Design the jaw for the second guide of a 152 mm three-jaw scroll chuck. Radii are from the chuck's axis, heights from its back face, with the jaw in its zero position.
- Duty: grip bars from 4 to 50 mm outside, and rings by bores from 50 to 130 mm. Three jaws share the work at 120°.
- Travel: 6.7 mm inward, 20 mm outward.
- Guide: 20 mm wide at heights 67 to 74 (the chuck's face); 12 mm between ribs from 57 to 67; 20.6 mm wide from 45 to 57.
- Scroll: face at 51 mm, grooves 3 mm deep, 4.2 wide, 8 apart. One groove's middle lies at radius 40.17. Seen from the chuck's face, the spiral runs outward counter-clockwise. The walls curve with radii from 32 to 59 mm.
- Force: 8.5 kN along the guide.
- Chips, coolant, hard workpieces; 600 a year.

The gripping faces and teeth must resist wear while the core stays tough, so the jaw is milled from 16MnCr5 and case-hardened. The guides and the nose are ground afterwards.

The nose is a 120° point with a 4.5 mm flat, starting at radius 8. Wound in, three such noses meet at 2.6 mm, so a 4 mm bar is held.

Two outward steps, at radii 28 and 53, hold rings. With 26.7 mm of travel they cover bores of 44 to 96 and 93 to 146 mm, without a gap. In the smallest bores the steps bear on their corners. Grooves in the faces help them bite, and reliefs at the roots let sharp corners seat.

The sides are 19.96 mm wide. Grooves 10.04 high run on the ribs, which resist the tipping moment of a grip high on the jaw.

Seven teeth, 2.9 mm high, follow the scroll's spacing. They are crescents, 30 mm convex and 62 mm concave, so they fit both its tightest and widest turns.

The model, in FreeCAD:

```python
"""Jaw 2."""

from math import pi, radians, sqrt, tan
import FreeCAD as App
import Part
from FreeCAD import Vector

CHUCK_D = 6 * 25.4
CHUCK_L = 74
JAW_W = 20
RIB_GAP = 12
RIB_FRONT = 67
RIB_BACK = 57
JAW_PLAY = 0.04
JAW_WEB = RIB_GAP - 0.6
JAW_TIP, JAW_END, JAW_LAND, JAW_STEP, JAW_RISERS = 8, 74, 4.5, 10.5, (53, 28)
JAW_OPEN, OUTSIDE_RISERS = 20, (54, 80)  # only for a jaw with inward steps, not this one: its radii when wound out by 20
SERRATION_W, SERRATION_DEPTH, SERRATIONS, STEP_CHAMFER = 1.2, 0.8, (2.5, 6), 1.2
RELIEF_W, RELIEF_DEPTH = 4, 1
SCROLL_FACE = 51
SPIRAL_R = 33.5
SPIRAL_PITCH = 8
JAW_SOLE, JAW_TOOTH, TOOTH_H, TOOTH_CONVEX, TOOTH_CONCAVE = SCROLL_FACE + 0.2, 4, 2.9, 30, 62
DOWN = Vector(0, 0, -1)


def turned(*corners):
    """Revolves a half section about z. A corner is (diameter, z)."""
    # the section lies on the -x side, which keeps the seam clear of the jaw
    points = [Vector(-d / 2, 0, z) for d, z in corners]
    section = Part.Face(Part.makePolygon(points + points[:1]))
    return section.revolve(Vector(0, 0, 0), Vector(0, 0, 1), 360)


def flank_centres(number):
    """Centres of each tooth's outer and inner flank; each jaw's lie a third of the pitch further out."""
    middles = [SPIRAL_R + SPIRAL_PITCH * ((number - 1) / 3 + k - 2.5) for k in range(7)]
    aside = SPIRAL_PITCH / 2 / pi
    return [((x + JAW_TOOTH / 2 - TOOTH_CONVEX, aside), (x - JAW_TOOTH / 2 - TOOTH_CONCAVE, aside)) for x in middles]


def flank(centre, radius):
    """Three points of a flank: at the jaw's sides and on its middle."""
    half = (JAW_W - JAW_PLAY) / 2
    x, aside = centre
    return [Vector(x + sqrt(radius ** 2 - (y - aside) ** 2), y, JAW_SOLE) for y in (-half, 0, half)]


def jaw_teeth(number):  # crescents that fit every turn of the spiral
    teeth = []
    for outer, inner in flank_centres(number):
        convex = flank(outer, TOOTH_CONVEX)
        concave = flank(inner, TOOTH_CONCAVE)
        wire = Part.Wire([
            Part.Arc(*convex).toShape(),
            Part.LineSegment(convex[2], concave[2]).toShape(),
            Part.Arc(*reversed(concave)).toShape(),
            Part.LineSegment(concave[0], convex[0]).toShape(),
        ])
        teeth.append(Part.Face(wire).extrude(DOWN * TOOTH_H))
    return teeth


def jaw_outline(stock=0):
    """With stock, it is the outline before the sides and the gripping face are ground."""
    half, tip, land = (JAW_W - JAW_PLAY) / 2 + stock, JAW_TIP - stock, JAW_LAND / 2 - stock * tan(radians(60))
    cheek = tip + (half - land) * tan(radians(30))
    return [(tip, -land), (cheek, -half), (JAW_END, -half), (JAW_END, half), (cheek, half), (tip, land)]


def jaw_steps(way):
    """The x of the steps' centre, and (radius, tread) of each. They face outward (1) or inward (-1)."""
    centre, risers = (0, JAW_RISERS) if way > 0 else (-JAW_OPEN, OUTSIDE_RISERS)
    return centre, [(riser, CHUCK_L + k * JAW_STEP) for k, riser in enumerate(risers, 1)]


def grip_notches(way):
    return [CHUCK_L + 6 * k for k in range(1, 5 if way > 0 else 2)]


number = 2
way = 1

centre, steps = jaw_steps(way)
teeth = [corner for z in SERRATIONS for corner in
         ((0, z), (-SERRATION_DEPTH, z), (-SERRATION_DEPTH, z + SERRATION_W), (0, z + SERRATION_W))]
step = [(50, 0), (RELIEF_W, 0), (RELIEF_W, -RELIEF_DEPTH), (0, -RELIEF_DEPTH), *teeth, (0, JAW_STEP - STEP_CHAMFER),
        (-STEP_CHAMFER, JAW_STEP), (-STEP_CHAMFER, 3 * JAW_STEP), (50, 3 * JAW_STEP)]

outline = [Vector(x, y, JAW_SOLE) for x, y in jaw_outline()]
piece = Part.Face(Part.makePolygon(outline + outline[:1])).extrude(Vector(0, 0, CHUCK_L + 3 * JAW_STEP - JAW_SOLE))

for riser, tread in steps:  # serrated steps, relieved at the root
    cut = turned(*[(2 * (riser + way * r), tread + z) for r, z in step])
    piece = piece.cut(cut.translated(Vector(centre, 0, 0)))
piece = piece.removeSplitter()

end_edges = [e for e in piece.Edges if e.BoundBox.XMin > JAW_END - 0.01]
piece = piece.makeChamfer(STEP_CHAMFER, [max(end_edges, key=lambda e: e.CenterOfMass.z)])

for z in grip_notches(way):
    piece = piece.cut(Part.makeBox(2 * SERRATION_DEPTH, JAW_W, SERRATION_W,
                                   Vector(JAW_TIP - SERRATION_DEPTH, -JAW_W / 2, z)))

rib_w, rib_h = JAW_W - JAW_WEB, RIB_FRONT - RIB_BACK + JAW_PLAY
for side in (-1, 1):
    piece = piece.cut(Part.makeBox(CHUCK_D, rib_w, rib_h,
                                   Vector(-CHUCK_D / 2, side * JAW_W / 2 - rib_w / 2,
                                          (RIB_FRONT + RIB_BACK) / 2 - rib_h / 2)))

piece = piece.multiFuse(jaw_teeth(number)).removeSplitter()

result = piece
Part.show(result)
```
